Front half of the lower body shell of a shop robot.

- Datum: the body's middle at floor level; x left, y to the rear, in mm.
- Below: a light strip, top at 274, outline through (±250, 0) and (0, −301), corner radius 32.
- Above: a hood from 629 up, outline through (±221, 0) and (0, −269).
- Behind: the rear shell, meeting it at y = 0 on the right. On the left the mast takes y = −135 to 135.
- Inside: brackets with M4 threads at heights 347, 452 and 557, at y = −13 on the right and −151 on the left.
- A depth sensor behind the front looks 45° down at the floor; its view crosses the front at x = 12, height 572, and is 22 wide. Its case, 110 wide, reaches forward to y = −272 at height 595.
- Shoppers brush against it. It comes off for service.
- 200 a year; tools must be cheap.

The shell is bowed in plan and leans inward as it rises, which folded sheet can't follow. I form it from white ABS with a 3 mm wall over one raised tool and rout its edges.

To leave that tool, its sides fall away from the seam by 1.3° and a slight bow. The seam edge stops 0.5 mm short of the middle, so that the two shells leave a 1 mm joint. Top and bottom edges keep gaps of 2 and 0.3 mm to hood and light strip.

The left side ends at y = −136, 1 mm clear of the mast. Six 4.5 mm holes meet the brackets' threads, so six screws free the shell.

The sensor looks through a port 22 mm high that widens from 28 mm at its foot to 36 mm at its top. Above it a bar of 216 × 22 mm at its root is formed in, 10 mm proud in its middle and 13.6 mm at its ends, with 6 mm edges and a rounded root that the sheet can follow. Its hollow takes the front edge of the sensor's case, which would run 1 to 2 mm into a plain wall. The sheet shrinks onto the tool, and a bar with straight top, underside and ends would have no draft and grip it; so these taper by 3° toward the bar's face, which would measure 215 × 21 mm with sharp edges.

The part in CadQuery (millimetres):

```python
"""Front cover."""

import math
import cadquery as cq

STRIP_LOW, STRIP_THICK = 262, 12
STRIP_TOP = STRIP_LOW + STRIP_THICK
SEAM, SEAM_GAP = 628, 2
WALL = 3
CORNER = 32
JOINT_GAP = 1
SEATED = WALL + 0.05
FRONT = [(-301, STRIP_LOW), (-269, SEAM), (-215, 915)]
FLANK_LOW, FLANK_SEAM = 250, 223
BOW_REACH = 300
END_BOW = 28
SEAM_DRAFT, DRAFTED_BOW = 1.3, 9  # the halves leave their tools from a slight ridge at the seam
BAR, BAR_Z, BAR_PROUD, BAR_ROUND, BAR_DRAFT, BEAD_ROOT = (216, 22), 597, 10, 6, 3, 1.5
PORT_X, PORT_Z, PORT_TOP, PORT_BOTTOM, PORT_HIGH = 12, 572, 36, 28, 22
SEAM_SCREW_Z = (347, 452, 557)
MAST_HALF = 135
CLEAR = {3: 3.4, 4: 4.5, 5: 5.5, 6: 6.6, 8: 9}
STRAP_Y = (13, 151)


def tan(degrees):
    return math.tan(math.radians(degrees))


def on_arc(points, v, inset=0):
    """The first coordinate of the arc through three points, where its second one is v."""
    arc = cq.Edge.makeThreePointArc(*[cq.Vector(*p) for p in points])
    centre = arc.arcCenter()
    return centre.x + math.copysign(math.sqrt((arc.radius() - inset) ** 2 - (v - centre.y) ** 2), points[1][0] - centre.x)


def bow(size, u):
    return size * (u / BOW_REACH) ** 2


def end_y(x, z, inset=0):
    """The front."""
    return on_arc(FRONT, z, inset) + bow(END_BOW, x)


def ridge(y):
    """How far the side of the front half has fallen back from the seam."""
    return -y * tan(SEAM_DRAFT) + bow(DRAFTED_BOW, y)


def lower_x(z):
    return FLANK_LOW + (FLANK_SEAM - FLANK_LOW) * (z - STRIP_LOW) / (SEAM - STRIP_LOW)


def on_lower_side(side, y, z):
    """The tangent plane on a side wall, with z along its outward normal and y up the wall."""
    def point(du, dv):
        return cq.Vector(side * (lower_x(z + dv) - ridge(y + du)), y + du, z + dv)
    along = point(1, 0) - point(-1, 0)
    normal = along.cross(point(0, 1) - point(0, -1))
    return cq.Plane(point(0, 0), along * side, normal * side)


BODY_FOOT = 200
STATIONS = (-330, -150, 30)


def body_section(x, inset):
    foot, seam, top = ((end_y(x, z, inset), z) for z in (BODY_FOOT, SEAM, FRONT[2][1]))
    return (
        cq.Workplane("YZ", origin=(x, 0, 0))
        .moveTo(*foot)
        .threePointArc(seam, top)
        .lineTo(100, top[1])
        .lineTo(100, BODY_FOOT)
        .close()
        .val()
    )


def across(y, inset):
    level_inset = inset * math.hypot(1, (FLANK_LOW - FLANK_SEAM) / (SEAM - STRIP_LOW))
    side = [(lower_x(z) - ridge(y) - level_inset, z) for z in (BODY_FOOT + 20, SEAM + 60)]
    return (
        cq.Workplane("XZ", origin=(0, y, 0))
        .polyline([*side, *[(-x, z) for x, z in side[::-1]]])
        .close()
        .val()
    )


def shell_form(inset):
    """A body bowed both ways: one loft gives its front, the other its sides, and they meet in round corners."""
    ends = cq.Solid.makeLoft([body_section(x, inset) for x in (-BOW_REACH, 0, BOW_REACH)])
    sides = cq.Solid.makeLoft([across(y, inset) for y in STATIONS])
    return (
        cq.Workplane(obj=ends)
        .intersect(cq.Workplane(obj=sides))
        .edges(cq.selectors.BoxSelector((-300, -330, BODY_FOOT + 40), (300, -150, SEAM)))
        .fillet(CORNER - inset)
    )


def grip_bar(inset):
    """BAR is its size at the wall; it tapers toward its face, to leave the tool."""
    deep, slope = 40 - inset, tan(BAR_DRAFT)
    wide, high = (size - 2 * inset - 2 * (BAR_PROUD - inset) * slope for size in BAR)
    flare = deep * slope
    return (
        cq.Workplane("XY", origin=(0, end_y(0, BAR_Z) - BAR_PROUD + inset, BAR_Z))
        .wedge(wide, deep, high, -flare, -flare, wide + flare, high + flare, centered=(True, False, True))
        .edges()
        .fillet(BAR_ROUND - inset)
    )


def lower_form(inset):
    form = shell_form(inset).union(grip_bar(inset))
    # the bar's root is the only opening in a face
    root = [edge for face in form.faces().vals() for wire in face.innerWires() for edge in wire.Edges()]
    return form.newObject(root).fillet(BEAD_ROOT + inset)


MAST_CLEAR = MAST_HALF + JOINT_GAP

cover = lower_form(0).cut(lower_form(WALL))

low, high = STRIP_TOP + 0.3, SEAM - SEAM_GAP / 2
cover = cover.intersect(
    cq.Workplane("XY", origin=(0, -JOINT_GAP / 2, low))
    .box(1998, 998.5, high - low, centered=(True, False, False))
    .translate((0, -998.5, 0))
)

# mast side
cover = cover.cut(
    cq.Workplane("YZ", origin=(205, 0, 0))
    .center((45 - MAST_CLEAR) / 2, (STRIP_TOP + SEAM) / 2)
    .rect(45 + MAST_CLEAR, SEAM - STRIP_TOP + 24)
    .extrude(60)
)

# sensor port
low, high = PORT_Z - PORT_HIGH / 2, PORT_Z + PORT_HIGH / 2
points = [
    (PORT_X - PORT_BOTTOM / 2, low),
    (PORT_X + PORT_BOTTOM / 2, low),
    (PORT_X + PORT_TOP / 2, high),
    (PORT_X - PORT_TOP / 2, high),
]
port = cq.Sketch().polygon([*points, points[0]]).vertices().fillet(4.5)
cover = cover.cut(cq.Workplane("XZ", origin=(0, -265, 0)).placeSketch(port).extrude(60))

# seam screws, square to the straps that lie against the side walls
for side, y in zip((-1, 1), STRAP_Y):
    wall = on_lower_side(side, -y, STRIP_TOP)
    up = [(0, (z - STRIP_TOP + SEATED * wall.zDir.z) / wall.yDir.z) for z in SEAM_SCREW_Z]
    cover = cover.cut(cq.Workplane(wall).pushPoints(up).circle(CLEAR[4] / 2).extrude(10, both=True))

result = cover
```
